Each end of a crawler's tube bridge needs bracing against sideways pull, and the front one also carries an electronics box. One piece must serve both ends. Datum: where the cross tube's axis meets the middle lengthwise tube; y runs inward along that tube, z up.

- Cross tube 40 mm across; lengthwise tube 32 mm across, its axis at the same height. Both are aluminium and can be welded.
- The box's underside must be at z 21. It is held by M5 screws from below at x ±94.5, y 27 and 160.
- At the rear, the lengthwise tube has M5 threads on top at y 31 and 240.
- Cable ties 4.8 mm wide go round the cross tube at x ±280.
- Load: 2.5 kN sideways from a tow rope, and a 5 kg box.
- 24 a year, in sea water.

Height settles the thickness. The lengthwise tube's top is at z 16, so a 5 mm plate lying on it brings the box to z 21, 1 mm above the cross tube.

The outline is a flat triangle, 620 mm wide along the cross tube and reaching 260 mm inward. A triangular window leaves two sloping arms about 51 mm wide. Sharing 2.5 kN, each carries 1.6 kN on 220 mm² beside its screw hole, or 7 MPa, so the window costs nothing in strength and lets water through.

The long edge starts at y 12.1. At z 16 the cross tube is 12 mm wide to each side, so the edge meets it closely for the weld. The inner end is welded to the lengthwise tube as well, from below along both sides of the tube: without that the arms carry nothing, and at the front there are no threads to hold them. Two beads 40 mm long with a 3 mm throat bear the 2.5 kN with 10 MPa.

Two 10 mm notches in that edge let the cable ties pass. The 6 mm holes for box and tube screws are cut in both braces. The plate is laser-cut 6061-T6.

The model, in OpenSCAD:

```openscad
// Brace. Its origin is on the plate's underside, 16 mm above the brief's datum.

$fn = 96;
eps = 0.01;

function pair(x, y = 0) = [[-x, y], [x, y]];

JUNCTION_Y = 440;
JUNCTION_FEET = concat(pair(94.5, -30), pair(94.5, 103));
CROSS_YS = [-660, 570];
DECK_T = 5;
BRACE_OUTLINE = [[310, 12.1], [310, 35], [30, 260]];
BRACE_WINDOW = [[-220, 42], [220, 42], [0, 220]];
BRACE_SCREW_YS = [31, 240];
CROSS_SCREW_XS = [265, 295];
TUBE_BAND_X = (CROSS_SCREW_XS[0] + CROSS_SCREW_XS[1]) / 2;
BRACE_NOTCH_D = 10;
BRACE_HOLE_D = 6;
BRACE_FILLET_R = 5;

module rounded(r) {
    offset(r = r) offset(delta = -r) children();
}

module outline() {
    difference() {
        rounded(BRACE_FILLET_R)
            polygon(concat(
                BRACE_OUTLINE,
                [for (i = [len(BRACE_OUTLINE) - 1 : -1 : 0]) [-BRACE_OUTLINE[i][0], BRACE_OUTLINE[i][1]]]
            ));
        rounded(BRACE_FILLET_R)
            polygon(BRACE_WINDOW);
        for (p = JUNCTION_FEET)
            translate([p[0], CROSS_YS[1] - JUNCTION_Y - p[1]])
                circle(d = BRACE_HOLE_D);
        for (y = BRACE_SCREW_YS)
            translate([0, y])
                circle(d = BRACE_HOLE_D);
        for (p = pair(TUBE_BAND_X, BRACE_OUTLINE[0][1]))
            translate(p)
                circle(d = BRACE_NOTCH_D);
    }
}

module brace() {
    linear_extrude(height = DECK_T)
        outline();
}

brace();
```
